In a calf stall, a plastic panel keeps hooves away from the hoses under the drinking head. This part holds the panel upright. Datum: floor level, middle of the panel's rear face; x across, y up.

- It stands on the floor of a steel channel at y 3, which is flat over x ±68, and is welded to it.
- The panel is 8 mm thick and 378 mm wide and reaches to y 405. Four M6 screws with 14 mm flange nuts hold it at x ±50, y 80 and 205.
- A load cell's lead passes through at x 0, y 27.
- A calf may push with 500 N near the panel's upper edge.
- Manure and daily washing.
- 600 a year.

500 N at the top of the panel bends this part like a post, so it is an upright channel rather than a flat plate. It is 136 mm wide, which uses the whole flat floor beneath it, with flanges 35 mm deep pointing away from the panel. Its height of 220 mm takes in the upper screws.

An opening of 70 × 165 mm lets the lead through and removes 0.27 kg. The weakest section is at its lower end, where two angles remain with about 1,860 mm³ together. 500 N × 385 mm gives 193 N m there, or 104 MPa, about half the yield of stainless steel 304.

The sheet is 3 mm, laser cut and folded with a 4 mm inner radius. At x ±50 the flange nuts lie wholly on flat metal, between the opening and the bends. The holes are 6.6 mm.

CAD program (CadQuery, mm):

```python
"""Kick plate. An upright channel behind the kick panel; y is up."""

import cadquery as cq

CLEAR = {3: 3.4, 4: 4.5, 5: 5.5, 6: 6.6, 8: 9, 10: 11}  # ISO 273 medium
PLATE = 3
HEAVY = 4
KICK_PLATE_W, KICK_PLATE_H, KICK_FLANGE, KICK_SCREWS = 136, 220, 35, [(x, z) for x in (-50, 50) for z in (80, 205)]


def block(w, h, radius):
    """Upright block on the flange tips, its two front edges rounded."""
    return (
        cq.Workplane("XY", origin=(0, PLATE + KICK_PLATE_H / 2, -KICK_FLANGE))
        .box(w, KICK_PLATE_H, h, centered=(True, True, False))
        .edges("|Y and >Z")
        .fillet(radius)
    )


plate = block(KICK_PLATE_W, KICK_FLANGE, HEAVY + PLATE).cut(
    block(KICK_PLATE_W - 2 * PLATE, KICK_FLANGE - PLATE, HEAVY)
)

window = cq.Workplane("XY").center(0, 100).rect(70, 165).extrude(-PLATE).edges("|Z").fillet(15)
screws = cq.Workplane("XY").pushPoints(KICK_SCREWS).circle(CLEAR[6] / 2).extrude(-PLATE)

result = plate.cut(window).cut(screws)
```
